Cover the toothed belt that drives a road sweeper's roller, so that neither fingers nor stones reach it.

Everything sits on the outer face of a swinging steel arm. Measure from the roller shaft's centre, x rearward and z up, and outward from the arm's face.
- Large pulley: at 0, 0; 117.5 across with its belt; rim from 37 to 57 out. Its smooth 34 mm hub reaches 68 out, the shaft's end 71; both may show.
- Motor pulley: at x 281, z 47; 45 across; slides 4 each way along x.
- Two standoffs, 60 long with M8 threads, stand inside the belt's loop at x 100, z 2 and z 36.
- Screw heads on the arm stand up to 20 high round the shaft and 7 high round the motor.
- The arm's plate ends 68 ahead of the roller shaft, 32 below it and 44 above it, so it does not back the whole large pulley. Round the motor's shaft it reaches 54.

A tyre runs past at 70 out, behind x 146; the wheel comes off for service. Stay within 90 mm below the shaft. Wet grit. 50 a year.

A folded tray of 1.2 mm DC01 covers both pulleys. At 50 a year a drawn cover would need a die, while this takes one laser blank and six bends.

The outline has six sides and follows the belt: low and cut off at the corner round the large pulley, then rising to the small one. The belt keeps at least 10 mm from the walls, and the motor can slide its 4 mm.

The face rests on the 60 mm standoffs, 3 mm clear of the pulley's rim and about 9 mm from the tyre. Two 9 mm holes take the M8 bolts. A 40 mm hole passes the hub with 3 mm all round.

The walls are 48 deep. They end 13 mm from the arm, which clears the motor's screw heads and lets grit fall out, yet they overlap the belt's inner edge by 26 mm. Against the bare arm that does not keep fingers or stones out: behind a slot of 12 to 20 mm ISO 13857 asks for 120 mm of reach, and the belt lies under 30 mm in; below the shaft the arm even ends 38 mm short of the wall. So the arm's designer is asked for a 6 mm steel plate, welded on the arm's outer face and cut to the guard's outline. It is open only round the bearing and the standoffs, 2 mm clear of them, and round the motor's shaft, 80 mm long and 72 high: a cranked ring spanner then reaches the motor's screws, one of them under the belt, wherever the motor slides, and the opening still ends inside the walls. The slot is 61.2 - 48 - 6 = 7.2 mm, for which 20 mm of reach is enough; the pulleys' rims begin 24 mm in. Only grit under 7 mm passes. The guard must not go into service without that plate. The rims are broken by 0.3 mm, because hands hold them when the guard comes off.

The part in CadQuery (millimetres):

```python
"""Belt guard. Shuts in the belt and both pulleys; only the large one's smooth hub looks through. It draws off outward and forward once the right rear wheel is off.
The roller shaft's centre is at x 1300, y 136, with x rearward and y up. z = 0 is the guard's outer face, 61.2 out from the arm, and z points in toward the arm. The walls end 13.2 short of the arm, and 7.2 short of the 6 mm backing plate that it still needs."""

import cadquery as cq

Z = cq.Vector(0, 0, 1)
SKIN = 1.2
EDGE_BREAK = 0.3  # on cut edges that hands meet, where the piece is too large to tumble
CLEAR = {3: 3.2, 5: 5.5, 6: 6.6, 8: 9, 10: 11, 12: 13}  # clearance holes
ROLLER = (1300, 136)
BELT_GUARD, BELT_GUARD_DEPTH = [(1226, 104), (1264, 66), (1330, 66), (1625, 145), (1625, 225), (1226, 225)], 48
GUARD_POSTS = [(1400, 138), (1400, 172)]
GUARD_HUB_HOLE = 40


def fold(start, run, length, t, bend, height, edge):
    """A wall folded up along one side of the base, with its bend and the broken edges of its rim."""
    outer = bend + t
    return (
        cq.Workplane(cq.Plane(origin=start, xDir=Z.cross(run), normal=run))
        .workplane(offset=1)
        .moveTo(1, 0)
        .lineTo(0, 0)
        .tangentArcPoint((-outer, outer), relative=False)
        .lineTo(-outer, height - edge)
        .lineTo(-outer + edge, height)
        .lineTo(-bend - edge, height)
        .lineTo(-bend, height - edge)
        .lineTo(-bend, outer)
        .tangentArcPoint((0, t), relative=False)
        .lineTo(1, t)
        .close()
        .extrude(length - 2)
    )


def tray(points, t, height, edge):
    """A sheet on z = 0 inside an anticlockwise outline; each edge is folded up to the height, and the corners stay open."""
    bend = t
    points = [cq.Vector(*p, 0) for p in points]
    runs = [(b - a).normalized() for a, b in zip(points, points[1:] + points[:1])]
    # the flat base ends where the bends begin
    base = [
        p + (after - before) * ((bend + t) / before.cross(after).z)
        for p, before, after in zip(points, runs[-1:] + runs[:-1], runs)
    ]
    body = cq.Workplane("XY").polyline([(p.x, p.y) for p in base]).close().extrude(t)
    for a, b, run in zip(base, base[1:] + base[:1], runs):
        body = body.union(fold(a, run, (b - a).Length, t, bend, height, edge))
    return body


part = tray(BELT_GUARD, SKIN, BELT_GUARD_DEPTH, EDGE_BREAK)
part = part.cut(cq.Workplane("XY", origin=(0, 0, -1)).pushPoints(GUARD_POSTS).circle(CLEAR[8] / 2).extrude(SKIN + 2))
part = part.cut(cq.Workplane("XY", origin=(0, 0, -1)).pushPoints([ROLLER]).circle(GUARD_HUB_HOLE / 2).extrude(SKIN + 2))

result = part
```
